A small service door in an outdoor robot's side covers the battery isolator. Rain must not get in round it.

- The door is a flat plate of 144 × 84 mm with 2 mm corners, in a doorway of 146 × 86 mm.
- Behind it lies a flat frame of 162 × 102 mm, with an opening of 128 × 68 mm and 4 mm corners. Both share the door's centre.
- A cam lock draws the door in until it stands 1.0 mm off the frame. It is turned by hand, so the door must close lightly.
- The opening stays free for a hand.
- The door is opened a few times a month.
- One for each robot, 120 a year.

A light closing force over a 1 mm gap calls for soft foam. Solid rubber would need a heavier lock and would bow the door's thin plate.

The seal is a flat ring cut from 1.5 mm closed-cell foam sheet; open-cell foam, squeezed by only a third, would soak up rain and let it through. The door squeezes it to 1.0 mm, by a third, which takes up small errors in the gap. Its outline is the door's own, 144 × 84 mm, so none of it shows beyond the door's edge. Inside it follows the frame's opening, 128 × 68 mm with 4 mm corners. That makes a band 8 mm wide all round, enough to glue to the frame, where it is not dragged about as the door swings.

The model, in OpenSCAD:

```openscad
// Door seal.
// The door squeezes it by a third. It stands upright, its glued face at x = 0
// and the door's centre at y = 335, z = 444.

$fn = 96;

DOOR_Y = [262, 408];
DOOR_Z = [401, 487];
DOOR_SIZE = [DOOR_Y[1] - DOOR_Y[0] - 2, DOOR_Z[1] - DOOR_Z[0] - 2];
DOOR_LAP = 8;
DOOR_SEAL_T = 1.5;

module pad(size, radius) {
    offset(r = radius)
        square([size[0] - 2 * radius, size[1] - 2 * radius], center = true);
}

module door_frame(thickness) {
    linear_extrude(height = thickness)
        difference() {
            pad(DOOR_SIZE, 2);
            pad([for (size = DOOR_SIZE) size - 2 * DOOR_LAP], 4);
        }
}

module door_seal() {
    translate([0, (DOOR_Y[0] + DOOR_Y[1]) / 2, (DOOR_Z[0] + DOOR_Z[1]) / 2])
        rotate([90, 0, 90])
            door_frame(DOOR_SEAL_T);
}

door_seal();
```
